A lid closes the overflow vessel of a bottling machine, which works at 0.85 bar of vacuum, and carries all its air connections.

- Datum: the gasket's top, z = 0, on the vessel's axis. Gasket 182 x 168 mm, in a 183 mm recess; the bore below is 166 mm.
- Five hose spigots, M10 x 22.5 mm with a 13 x 1.5 O-ring under a 20 mm foot, stand at radius 69: four from the nozzles at 172°, 232°, 292° and 352°, one to the pump at 86°.
- Under the four, 10 mm tubes hang into the vessel.
- A float rises on a central 4 mm rod, threaded M4. Its soft disc, 20 mm across, must shut off the pump alone.
- The lid lifts off by hand, after the vacuum is released.
- Wine, oil, spirits; 300 a year.

The float's disc is at the centre and the pump's spigot at radius 69, so the lid needs a passage between them. I drill a 7 mm duct in from the side; its mouth is plugged later. A 4 mm port, 6.5 mm off the axis, opens it downward above the disc.

The lid is turned from a PP disc. It is 179 mm across, with a 165 mm plug that centres it in the bore. The vacuum presses it down with nearly 2 kN. At the centre it is 20 mm thick, and 1.28 x 0.085 x (87.5/20)² gives about 2 MPa, before allowing for the holes.

A tapped M5 hole takes a vent screw, since no hand lifts 2 kN. For the grip, a ring groove 13 mm deep leaves a hub 72 mm across.

Grooves 1.2 mm deep squeeze the spigots' O-rings, and sockets 8 mm deep hold the hanging tubes.

The part in CadQuery (millimetres):

```python
"""Lid. z runs up from the vessel's foot, so the gasket's top, the brief's datum, lies at z = 313.6."""

import math
import cadquery as cq

STATIC_BORE, STATIC_CORD, STATIC_SET = 13, 1.5, 1.2  # O-rings of the spigots, and their height as fitted
PITCHES = {4: 0.7, 5: 0.8, 6: 1, 8: 1.25, 10: 1.5, 12: 1, 15: 1, 20: 1}
RING_TOP = 313
LID_RECESS = 1
GASKET_T = 2
SQUEEZE = 0.4
LID_D, LID_TOP, LID_PLUG_D, LID_END = 179, 324, 165, 287
LID_Z = RING_TOP - LID_RECESS + GASKET_T - SQUEEZE  # the lid is drawn as the vacuum pulls it on to its gasket
LID_GROOVE_D, LID_GROOVE_FLOOR, LID_GRIP_D, LID_POCKET_D, LID_POCKET_FLOOR, LID_EDGE = 110, 311, 72, 49, 307, 2
SPIGOT_R, HEAD_PORT_ANGLES, PUMP_PORT_ANGLE, VENT_R, VENT_ANGLE = 69, (172, 232, 292, 352), 86, 72, 72
SPIGOT_ANGLES = (*HEAD_PORT_ANGLES, PUMP_PORT_ANGLE)
SPIGOT_THREAD = 10
SPIGOT_THREAD_L = 22.5
SPIGOT_GROOVE_W = 2  # for the O-ring under each spigot
DUCT_D = 7
DUCT_Z = 294
VALVE_PORT_D = 4
VALVE_PORT_R = 6.5
DIP_D = 10
DIP_IN = 8
GUIDE_D = 4
GUIDE_IN = 11.5


def sin(angle):
    return math.sin(math.radians(angle))


def cos(angle):
    return math.cos(math.radians(angle))


def tan(angle):
    return math.tan(math.radians(angle))


def around(radius, angle, z=0):
    return (radius * cos(angle), radius * sin(angle), z)


def facing(at, normal):
    """A workplane whose z axis stands out of a face."""
    return cq.Workplane(cq.Plane(origin=at, normal=normal))


def turned(*corners):
    """A round piece from half of its section: corners (diameter, z)."""
    points = [(d / 2, z) for d, z in corners]
    return cq.Workplane("XZ").polyline(points).close().revolve(360, (0, 0, 0), (0, 1, 0))


def drilled(d, depth):
    """The room of a drilled hole with its point, down from the origin."""
    return turned((0, 2), (d, 2), (d, -depth), (0, -depth - d / 2 / tan(59)))


def core_size(d):
    """The tap drill."""
    return round((d - PITCHES[d]) * 20) / 20


def tapped(d, depth, core_depth=None):
    """The room of a tapped blind hole, down from the origin."""
    thread = cq.Workplane("XY", origin=(0, 0, 2)).circle(d / 2).extrude(-(depth + 2))
    return thread.union(drilled(core_size(d), core_depth or depth + 3 * PITCHES[d]))


def placed(hole, places):
    """The room of a hole at each point of a workplane."""
    return places.eachpoint(lambda loc: hole.val().moved(loc), True)


DUCT_L, DIP_SOCKET = LID_PLUG_D / 2 - VALVE_PORT_R + 1, DIP_D + 0.1
VENT_TAP, SPIGOT_TAP, GUIDE_TAP = 13, SPIGOT_THREAD_L + 2.5, GUIDE_IN
SPIGOT_GROOVE_R = (STATIC_BORE + STATIC_CORD) / 2

lid = turned(
    (0, LID_END), (LID_PLUG_D - 2, LID_END), (LID_PLUG_D, LID_END + 1), (LID_PLUG_D, LID_Z), (LID_D, LID_Z), (LID_D, LID_TOP),
    (LID_GROOVE_D, LID_TOP), (LID_GROOVE_D, LID_GROOVE_FLOOR), (LID_GRIP_D, LID_GROOVE_FLOOR), (LID_GRIP_D, LID_TOP),
    (LID_POCKET_D, LID_TOP), (LID_POCKET_D, LID_POCKET_FLOOR), (0, LID_POCKET_FLOOR),
).faces(">Z").edges().fillet(LID_EDGE)

top = cq.Workplane("XY", origin=(0, 0, LID_TOP))
spigots = top.pushPoints([around(SPIGOT_R, angle) for angle in SPIGOT_ANGLES])
lid = lid.cut(placed(tapped(SPIGOT_THREAD, SPIGOT_TAP, LID_TOP - DUCT_Z), spigots))
lid = lid.cut(
    spigots.circle(SPIGOT_GROOVE_R + SPIGOT_GROOVE_W / 2)
    .circle(SPIGOT_GROOVE_R - SPIGOT_GROOVE_W / 2)
    .extrude(-STATIC_SET)
)

# the dip tubes are welded in
lid = lid.cut(
    cq.Workplane("XY", origin=(0, 0, LID_END))
    .pushPoints([around(SPIGOT_R, angle) for angle in HEAD_PORT_ANGLES])
    .circle(DIP_SOCKET / 2)
    .extrude(DIP_IN)
)

# its screw breaks the vacuum before the lid is lifted
lid = lid.cut(tapped(5, VENT_TAP, LID_TOP - LID_END).translate(around(VENT_R, VENT_ANGLE, LID_TOP)))

# the duct; a plug is welded into its mouth
duct_mouth = facing(around(LID_PLUG_D / 2, PUMP_PORT_ANGLE, DUCT_Z), around(1, PUMP_PORT_ANGLE))
lid = lid.cut(placed(drilled(DUCT_D, DUCT_L), duct_mouth))

valve_port = facing(around(VALVE_PORT_R, PUMP_PORT_ANGLE, LID_END), (0, 0, -1))
lid = lid.cut(placed(drilled(VALVE_PORT_D, DUCT_Z - LID_END), valve_port))
lid = lid.cut(placed(tapped(GUIDE_D, GUIDE_TAP), facing((0, 0, LID_END), (0, 0, -1))))

result = lid
```
